On each side of a hospital delivery robot a suspension rocker swings 4.2 degrees up and down on a fixed 19.05 mm shaft; this part hangs the rocker's outer end on the shaft and ends the swing. From the shaft's axis, the rocker's plate (19.05 mm thick) lies 55 mm above and is held by two M6 x 35 screws from above, 10 mm before and 31 mm behind the axis and 13.3 mm inboard of the chassis wall; a bronze bush, 22.27 mm outside and 19.05 mm long with a 3.2 mm flange toward the wall, must be borne, and an 18 mm round screw head stands 12 mm out of the wall, 47 mm before and 33 mm above the axis. The bush carries 600 N, or 1,200 N over thresholds, the screw head 200 N when the robot is lifted, and a tyre of 82.5 mm radius turns 160 mm before and 12.5 mm above the axis, shut off by a fixed upright sheet guard whose near face stands 70.8 mm before the axis; we need 400 a year.

The bush sets the thickness: 19.05 mm flat bar of 6061 aluminium bears its whole length, and 1,200 N over 19.05 x 19.05 mm is only 3.3 MPa. The outline is milled. Round the bore a radius of 17 mm leaves 5.9 mm of metal, and the bush's flange clears the wall by 0.6 mm.

The block reaches forward to take the fixed screw head in a slot. At 57.4 mm from the axis, 4.2 degrees moves the slot 4.2 mm, so a slot 20 mm wide and 26.4 mm long meets the head just at the ends of the swing, with 1 mm free at its flanks. The front face stops 65 mm before the axis: that leaves 6.3 mm of metal before the slot and 5.8 mm to the tyre's guard, or 2.5 mm when the wheel hangs at the end of the swing; the tyre itself is almost 13 mm away. Two M6 threads, 18 mm deep, take the 16 mm of screw that passes the plate.

The part in CadQuery (millimetres):

```python
"""Pivot block.

It lies flat: its x and y are the robot's y (to the rear) and z (up), measured from the ground under the drive wheel's axle.
The shaft's axis stands at x = 160, y = 70, and z = 0 is the middle of the thickness.
"""

import math
import cadquery as cq

SHELF_Z = 125
ROCKER_AT, ROCK = (160, 70), 4.2  # y and z of the pivot; the foot of a 5 degree ramp takes 3.4 degrees
ROCKER_BUSH_D = 22.225
ROCKER_BOSS_R = 17
PIVOT_BLOCK_T = 19.05
PIVOT_BLOCK_CHIN = (95, 86)
PIVOT_SEAT_Y = (140, 200)
BLOCK_CORNER_R = 8
PIVOT_BLOCK_SCREWS = [(0, 150), (0, 191)]
ROCKER_STOP_AT, ROCKER_STOP_D, ROCKER_STOP_PLAY = (113, 103), 18, 1  # the head of a cap screw M12, in a slot of the pivot block
PITCH = {3: 0.5, 4: 0.7, 5: 0.8, 6: 1, 8: 1.25}


def polar(r, angle):
    return r * math.cos(math.radians(angle)), r * math.sin(math.radians(angle))


def tap(body, plane, d, depth, places):
    """Blind threads, with the tap drill three pitches deeper."""
    body = body.copyWorkplane(plane).pushPoints(places).circle(d / 2).cutBlind(depth)
    return body.copyWorkplane(plane).pushPoints(places).circle((d - PITCH[d]) / 2).cutBlind(depth + 3 * PITCH[d])


LEAD_IN = 0.5
BLOCK_THREAD = 18


def on_boss(angle):
    """The point of the boss round the pivot at this angle."""
    x, y = polar(ROCKER_BOSS_R, angle)
    return ROCKER_AT[0] + x, ROCKER_AT[1] + y


def round_off(body, r, *corners):
    for corner in corners:
        body = body.edges("|Z").edges(cq.selectors.NearestToPointSelector((*corner, 0))).fillet(r)
    return body


def pivot_block_blank():
    (front, _), rear = PIVOT_BLOCK_CHIN, PIVOT_SEAT_Y[1]
    brow, heel = (front, SHELF_Z), (rear, SHELF_Z - 25)
    blank = (
        cq.Workplane("XY")
        .moveTo(*on_boss(-120))
        .threePointArc(on_boss(-90), on_boss(-35))
        .lineTo(*heel)
        .lineTo(rear, SHELF_Z)
        .lineTo(*brow)
        .lineTo(*PIVOT_BLOCK_CHIN)
        .close()
        .extrude(PIVOT_BLOCK_T / 2, both=True)
    )
    return round_off(blank, BLOCK_CORNER_R, heel, brow, PIVOT_BLOCK_CHIN)


def stop_slot():
    """Its ends meet the stop screw's head at the ends of the rocker's swing."""
    lever = cq.Vector(*ROCKER_STOP_AT) - cq.Vector(*ROCKER_AT)
    swing = 2 * (lever.Length * math.sin(math.radians(ROCK)) - ROCKER_STOP_PLAY)
    middle = cq.Vector(*ROCKER_AT) + lever * math.cos(math.radians(ROCK))
    width = ROCKER_STOP_D + 2 * ROCKER_STOP_PLAY
    return (
        cq.Workplane("XY")
        .center(middle.x, middle.y)
        .slot2D(swing + width, width, 90 + math.degrees(math.atan2(lever.y, lever.x)))
        .extrude(PIVOT_BLOCK_T, both=True)
    )


def rocker_block(blank, t, screws):
    """With the seat of the bush, and the threads for the rocker plate."""
    bore = cq.Workplane("XY").center(*ROCKER_AT).circle(ROCKER_BUSH_D / 2).extrude(t, both=True)
    block = (
        blank.cut(bore)
        .edges("%CIRCLE")
        .filter(lambda e: abs(e.radius() - ROCKER_BUSH_D / 2) < 0.01)
        .chamfer(LEAD_IN)
    )
    shelf = cq.Workplane("XZ", origin=(0, SHELF_Z, 0))
    return tap(block, shelf, 6, BLOCK_THREAD, [(y, x) for x, y in screws])


result = rocker_block(pivot_block_blank(), PIVOT_BLOCK_T, PIVOT_BLOCK_SCREWS).cut(stop_slot())
```
